Inside the robot's head, one frame has to carry the camera, the face display and both halves of the shell, and nod with them by 30° each way.

Datum: the nod axis and the head's middle plane. The nod drive's flange faces left, 29 mm left of the middle. It has a 9 mm pilot, six M2.5 screws and two 2.5 mm dowels, all on a 15 mm circle; the dowels stand 3.5 mm out, one straight above the axis and one straight below.

The camera's base lies 72 mm above the axis and 58 mm forward, with M3 threads 22.5 mm either side of the middle. The display hangs from 70 mm forward at that same height, glued on by its back. Shell screws, M3, come from the left at 48 mm up and from the right at 58 up, each 20 mm to front and back. The display's cable crosses 38 mm above the axis.

The head's inside is 140 mm wide up there. Head and helmet weigh 3 kg; the drive peaks at 15 N m. Fifty a year.

An upright on the flange and a shelf over the drive make an angle. I saw it from 7075 angle and mill each leg from its outer face; both end up 5 mm thick.

The upright starts with a 14 mm radius at the flange and widens to 84 mm at the shelf, which gives the shell screws their spread. Their four M3 threads go right through, so each pair serves its own side. A 12 mm hole lets the display's cable across.

The shelf reaches over the drive to 30 mm right of the middle, and forward to 70 mm. There its front edge takes the display, and two 3.4 mm holes take the camera's screws from below. Behind the axis I cut it short, since nothing stands there.

The dowels are the hard spot: 15 / 0.015 = 1.0 kN each on 2.5 × 3.5 mm is 114 MPa. Soft aluminium would wear there, and the head would start to rattle.

CAD program (CadQuery, mm):

```python
"""Head frame. Stands on the neck pitch flange; its shelf carries camera and display.

Drawn on its side: x runs down from the shelf's top, y forward, and z to the right from the upright's outer face.
The nod axis lies at x = 72, y = 0, and the head's middle plane at z = 34."""

import math
import cadquery as cq

CLEAR = {2.5: 2.9, 3: 3.4}
DOWEL_PLAY = 0.03

HUB = (15, 2.5, 6)  # circle, thread and count of the flange's screws
PILOT = 9
DOWEL = 2.5  # two pins between the flange's screws

NECK_BRACKET_A = 28
HEAD_SHELF, HEAD_FRAME_T, CAMERA_Y = 72, 5, -58


def outline(plane, *corners):
    """A wire drawn anticlockwise round corners (u, v) and round ends (u, v, radius); the first corner is sharp."""
    discs = [(cq.Vector(c[0], c[1]), c[2] if len(c) > 2 else 0) for c in corners]
    at = discs[0][0]
    wire = cq.Workplane(plane).moveTo(at.x, at.y)
    for (p, r), (q, s) in zip(discs, discs[1:] + discs[:1]):
        turn = math.atan2(q.y - p.y, q.x - p.x) - math.acos((r - s) / (q - p).Length)
        out = cq.Vector(math.cos(turn), math.sin(turn))
        start, end = p + out * r, q + out * s
        if (start - at).Length > 1e-6:
            wire = wire.tangentArcPoint((start.x, start.y), relative=False)
        wire = wire.lineTo(end.x, end.y)
        at = end
    return wire.close()


HEAD_SCREWS = [(y, 48) for y in (-20, 20)]

middle, t = NECK_BRACKET_A + 1 + HEAD_FRAME_T, HEAD_FRAME_T

upright = (
    outline("XY", (0, -42), (t + 1, -42), (HEAD_SHELF, 0, 14), (t + 1, 42), (0, 42))
    .extrude(t)
    .pushPoints([(HEAD_SHELF - z - dz, y) for y, z in HEAD_SCREWS for dz in (0, 10)])
    .circle(3 / 2)
    .cutBlind(t)
    .pushPoints([(HEAD_SHELF - 38, 0)])
    .circle(12 / 2)
    .cutBlind(t)
    # pilot bore, screw holes and dowel holes for the output flange
    .center(HEAD_SHELF, 0)
    .circle(PILOT / 2)
    .cutBlind(t)
    .polarArray(HUB[0] / 2, 180 / HUB[2], 360, HUB[2])
    .circle(CLEAR[HUB[1]] / 2)
    .cutBlind(t)
    .pushPoints([(-HUB[0] / 2, 0), (HUB[0] / 2, 0)])
    .circle((DOWEL + DOWEL_PLAY) / 2)
    .cutBlind(t)
)

# the shelf, which stands upright as drawn
shelf = (
    outline("YZ", (42, 0), (42, t + 1), (62, middle - 20, 8), (62, middle + 22, 8), (-20, middle + 22, 8), (-42, t + 1), (-42, 0))
    .extrude(t)
    .pushPoints([(-CAMERA_Y, middle + s * 22.5) for s in (-1, 1)])  # the camera's two M3 holes, 45 apart
    .circle(CLEAR[3] / 2)
    .cutBlind(t)
)

result = upright.union(shelf)
```
